When a microplate reader measures absorbance, its beam must go down through a single well without touching the walls, and in a 384-well plate the wells are 4.5 mm apart and taken as 3.3 mm wide. This part narrows the beam just above the lens that focuses it through the well. It lies in a tube's recess, 10.1 mm across and 4 mm deep, between a ledge round the 8 mm bore and the flat side of a lens 3.5 mm thick, which mustn't stand out of the tube; 1,200 are needed a year.

The part is a disc with a hole. Recess and lens leave 4 - 3.5 = 0.5 mm for it, but a disc of 0.5 mm would leave no slack: with a tolerance of 0.1 mm each on the recess's depth and the lens's thickness, the lens could stand out of the tube by 0.2 mm. So I cut it from 0.2 mm stainless sheet, which is still opaque at that thickness and needs no coating against rust. This leaves 4 - 3.5 - 0.2 = 0.3 mm to spare, more than the 0.2 mm that the two tolerances can take.

The hole is 3 mm. The lens focuses the light, so the beam is widest here and narrows on its way down; it enters a 3.3 mm well without reaching the walls. Through the open 8 mm bore it would start wider than the wells' 4.5 mm spacing. The price is light: the hole passes (3/8)² = 14% of the bore's area.

The outside is 9.8 mm. The disc drops into the recess with 0.15 mm all round, so the hole can't sit further than that from the axis, and it still covers the ledge by at least 0.75 mm.

A laser cuts both circles in one go. The discs are then deburred on both sides, since a burr would lift the lens or scratch it.

The part in OpenSCAD (millimetres):

```openscad
// Aperture stop.
// Narrows the absorbance beam, so that it clears the walls of a 384-well plate.

$fn = 96;

LENS_D = 10;
APERTURE_D = 3;
SLIT_T = 0.2;  // keeps the lens inside the tube
eps = 0.01;

module aperture_stop() {
    difference() {
        cylinder(d = LENS_D - 0.2, h = SLIT_T);
        translate([0, 0, -eps])
            cylinder(d = APERTURE_D, h = SLIT_T + 2 * eps);
    }
}

aperture_stop();
```
